One of two landing skids for a 15 g toy quadcopter; this is the right one. Datum: the floor, under the craft's middle, x to the right.

- It holds the craft's arms 16.4 mm above the floor.
- Two screws clamp it from below at (10.1, ±10.1): 1.2 mm thread, 8 mm long, head 2.3 mm. Their tips should end 5.5 to 6 mm above the arm's underside.
- The arms have locating holes at (11.8, ±11.8), 1.4 mm in diameter and 1.2 mm deep.
- Keep 4.2 mm away from the motor axes at (16, ±16), and clear of the cell's tray, which reaches x = 10.3 and y = ±8.7 with corners of 2.4 mm radius.
- Worst load: a 1 m fall on a hard floor, 0.15 J, landing on one skid.
- Used indoors, on carpet and hard floors.
- 200,000 a year; at most one side action in the tool.

One skid may take the whole fall, so it should flex without snapping. I choose PA6 for toughness and injection mould it.

A runner 2.2 mm wide and 1.1 mm thick joins two legs. It bows out to x = 15.5, which widens the stance beyond the legs at x = 12. Its rounded edges slide over carpet. The legs taper from about 2.5 mm at the top to 1.7 mm at the runner.

Each leg ends in an eye 3.2 mm across, wide enough for the 2.3 mm head. The eye is 2.4 mm thick, which puts the screw's tip 8 − 2.4 = 5.6 mm above the arm's underside. A 1.2 mm peg, 1 mm long, locates each leg before the screws go in.

The tool opens sideways. Pegs and screw holes point up, so one slide forms them. Front and rear halves mirror each other, so the same piece turned round serves the left side.

The model, in build123d:

```python
"""Skid."""

import functools
import math
from build123d import *

ROOT_R = 0.4
LEAD_IN = 0.3
BOARD_Z = 19.2  # the board's underside above the floor
SCREW_AT = 14.3  # along the arms
SCREW_CLEAR = 1.4
PAN_H = 2.8
SKID_BOW, SKID_W, SKID_T, SKID_END = 15.5, 2.2, 1.1, 11.6
LEG_AT, LEG_D, LEG_FOOT_D, LEG_H = 12, 2.5, 1.7, BOARD_Z - PAN_H
EYE_D, EYE_H = 3.2, 2.4  # the screws' eyes on top of the legs, stronger than the legs
PEG_AT, PEG_D, PEG_L = 11.8, 1.2, 1  # locating pegs


def at_screws():
    return PolarLocations(SCREW_AT, 4, start_angle=45)


def turned(profile, angle=360, rounded=()):
    """A polygon of (r, z) revolved through an angle about +x; rounded lists the corners that take the root radius."""
    with BuildPart() as body:
        with BuildSketch(Plane.XZ.rotated((0, 0, -angle / 2))) as side:
            Polygon(*profile, align=None)
            for corner in rounded:
                fillet(side.vertices().sort_by_distance(profile[corner])[0], ROOT_R)
        revolve(axis=Axis.Z, revolution_arc=angle)
    return body.part


def runner_radius():
    bow = SKID_BOW - LEG_AT
    return (SKID_END**2 + bow**2) / (2 * bow)


def eye_holes():
    """The right skid's two screw holes, each on its face under the arm."""
    return [Pos(at.position.X, at.position.Y, LEG_H) for at in at_screws().local_locations if at.position.X > 0]


@functools.cache
def make_skid():
    """The right skid: a bowed runner and two legs, each with an eye for a screw and a peg. The left one is the same, turned round."""
    radius, reach = runner_radius(), LEG_AT * math.sqrt(2) - SCREW_AT
    half = math.degrees(math.asin(SKID_END / radius))
    with BuildPart() as skid:
        with BuildSketch():
            with BuildLine(mode=Mode.PRIVATE) as bow:
                CenterArc((SKID_BOW - radius, 0), radius, -half, 2 * half)
            SlotArc(bow.line.edge(), SKID_W)
        extrude(amount=SKID_T)
        fillet(skid.edges().filter_by(Plane.XY), ROOT_R)
        for side in (1, -1):
            for y, z, d in ((SKID_END, SKID_T / 2, LEG_FOOT_D), (LEG_AT, LEG_H - EYE_H, LEG_D - 0.05)):
                with BuildSketch(Plane.XY.offset(z)):
                    with Locations((LEG_AT, side * y)):
                        Circle(d / 2)
            loft(ruled=True)
            with Locations((PEG_AT, side * PEG_AT, LEG_H)):
                add(turned([(0, 0), (PEG_D / 2, 0), (PEG_D / 2, PEG_L - LEAD_IN), (PEG_D / 2 - 0.15, PEG_L), (0, PEG_L)]))
        with BuildSketch(Plane.XY.offset(LEG_H)):
            with PolarLocations(SCREW_AT, 2, -45, 90, endpoint=True):
                Circle(EYE_D / 2)
                with Locations((reach / 2, 0)):
                    SlotCenterToCenter(reach, LEG_D)
        extrude(amount=-EYE_H)
        with Locations(*eye_holes()):
            Hole(SCREW_CLEAR / 2, EYE_H)
    return skid.part


result = make_skid()
```
